We need a wall across a floor robot's chassis, between the pump in front and the battery behind. x is from the centreline, z from the ground, in mm.

It stands on the floor plate (z 76.4) between side walls at x ±170. The deck's underside is at z 201.5, and power cables must pass between the two. A lift actuator's bracket sits on the front face with M4 screws at x 0, z 133.5 and 153.5, and pushes or pulls with up to 600 N at z 143.5. Two cable clips are at x −75 and 85, z 150.

The rear face carries electrical units on M4 screws: x 54 and 162, z 124; x −161 and −79, z 136; x −94 and −32, z 94; x −21 and 41, z 101; x −68 and −6, z 143.5; x −16 and 40, z 167. There is no room for nuts. Yearly number: 2,000.

The actuator decides the thickness. Its 600 N acts 67 mm above the floor weld, so 40 N m. If a strip only 100 mm wide carried that alone, 6.35 mm plate would see 60 MPa, and the welds to both side walls help as well. S235 is ample and welds to its neighbours.

The same thickness gives an M4 thread about nine turns, so all sixteen holes are tapped in the plate and every unit comes on from its own side without a nut. The piece is a flat laser-cut rectangle, 340 mm long, with no bends. It is tapped in a jig.

I end it at z 178. That leaves 9 mm of metal above the highest row of holes, and 23 mm under the deck for the cables to cross along its whole length. A power cable that sags onto a square laser-cut edge would chafe through as the robot shakes, so both long top edges are rounded to 1 mm before the plate is welded in.

The model, in FreeCAD:

```python
"""Cross member."""

import FreeCAD as App
import Part
from FreeCAD import Vector

SIDES = (-1, 1)
T64 = 6.35
ROLLER_R = 40
FLOOR_Z = 70
FLOOR_TOP = FLOOR_Z + T64
SIDE_X = 170
CROSS_Y = 50
CROSS_TOP = 178
LOOM_D, LOOM_CLIP, LOOM_Z = 14, (12, 2, 17), 150  # a loom's splice, and its clip: width, thickness, reach of the screw
SPLICES = [Vector(x, CROSS_Y - LOOM_D / 2 - LOOM_CLIP[1], LOOM_Z) for x in (-92, 68)]
CLIP_SCREWS = [(p.x + LOOM_CLIP[2], LOOM_Z) for p in SPLICES]
CROSS_BACK = CROSS_Y + T64
# screw hole diameter, screw pitch, centre (x, z)
UNITS = {
    "Wheel drive": (4, 108, (108, 124)),
    "Roller drive": (4, 82, (-120, 136)),
    "Main fuse": (4, 62, (-63, 94)),
    "Contactor": (4, 62, (10, 101)),
    "Minus bar": (4, 62, (-37, 143.5)),
    "Fuse holder": (4, 56, (12, 167)),
}
HOOD_R = 43
HOOD_WALL = 2.5
HOOD_TOP = ROLLER_R + HOOD_R + HOOD_WALL
GUIDE_L = 40
YOKE_TOP = HOOD_TOP + GUIDE_L
CLEVIS_PIN = 18
CLEVIS_PITCH = 20
LIFT_PIN = (-94.5, YOKE_TOP + CLEVIS_PIN)
LIFT_EYE = (CROSS_Y - CLEVIS_PIN, LIFT_PIN[1])


def holes(d, spots):
    """Cutters for round holes through the plate at (x, z)."""
    return [Part.makeCylinder(d / 2, T64 + 2, Vector(x, CROSS_Y - 1, z), Vector(0, 1, 0)) for x, z in spots]


def feet(name):
    _, pitch, (x, z) = UNITS[name]
    return [(x + s * pitch / 2, z) for s in SIDES]


clevis_screws = [(0, LIFT_EYE[1] + s * CLEVIS_PITCH / 2) for s in SIDES]

cross = Part.makeBox(2 * SIDE_X, T64, CROSS_TOP - FLOOR_TOP, Vector(-SIDE_X, CROSS_Y, FLOOR_TOP))
cutters = holes(4, clevis_screws + CLIP_SCREWS)
for name in UNITS:
    cutters += holes(UNITS[name][0], feet(name))
cross = cross.cut(Part.makeCompound(cutters))

top_edges = [e for e in cross.Edges if e.CenterOfMass.z > CROSS_TOP - 0.01 and e.Length > SIDE_X]
cross = cross.makeFillet(1, top_edges)  # power cables cross the top

result = cross
Part.show(result)
```
